- Carries a small flying toy between the two wheels of its cage; it doesn't turn in the toy's body.
- All positions are from the middle, the same on both sides.
- Body: nylon lugs, 3.8 mm outside, are moulded round it from 6.8 to 13.3 mm. They must neither slip nor turn.
- Ends: each enters a plastic sleeve whose bore is 1.68 mm from 33.7 mm to a flat floor at 40.2 mm. The mouth, at 33.2 mm, is 2.1 mm wide and tapers in. The sleeve must stay on by its grip.
- Load: 0.26 N in use; in a fall, 10 N across one sleeve, at 44 mm.
- Indoor use, in plain view.
- Quantity: 100,000 a year.

The fall decides the diameter. Ten newtons at 44 mm act 30.7 mm outside the lug, which gives 307 N mm. On a 2 mm wire that is 307/0.785 = 390 MPa; on 1.5 mm it would be about 930 MPa. I take 2 mm in hard-drawn 304 stainless, since annealed 304 would stay bent at 390. It also needs no plating where it shows.

The wire is 80.4 mm long, so both ends meet the sleeves' floors and set their positions. One heading blow necks each end to 1.7 mm over 6.5 mm, with a 0.4 mm cone up to full diameter and a small point that finds the bore. That makes no chips, and at this volume it beats turning.

Knurls are then rolled in four places: two inside the lugs, so the nylon locks on, and two on the necked ends for the sleeves. Tumbling takes off the burrs.

The model, in build123d:

```python
"""Axle."""

from build123d import *

AXLE_D = 2
AXLE_L, AXLE_END_D, AXLE_END_L, AXLE_CONE_L = 80.4, 1.7, 6.5, 0.4  # the knurled ends lie in the sleeves


def axle_profile():
    """(radius, length from the middle), from one end to the other."""
    end, r = AXLE_L / 2, AXLE_END_D / 2
    half = [(AXLE_D / 2, end - AXLE_END_L - AXLE_CONE_L), (r, end - AXLE_END_L), (r, end - AXLE_CONE_L), (r - 0.2, end), (0, end)]
    return [(radius, -along) for radius, along in half[::-1]] + half


with BuildPart() as axle:
    with BuildSketch():
        Polygon(*[(along, radius) for radius, along in axle_profile()], align=None)
    revolve(axis=Axis.X)

result = axle.part
```
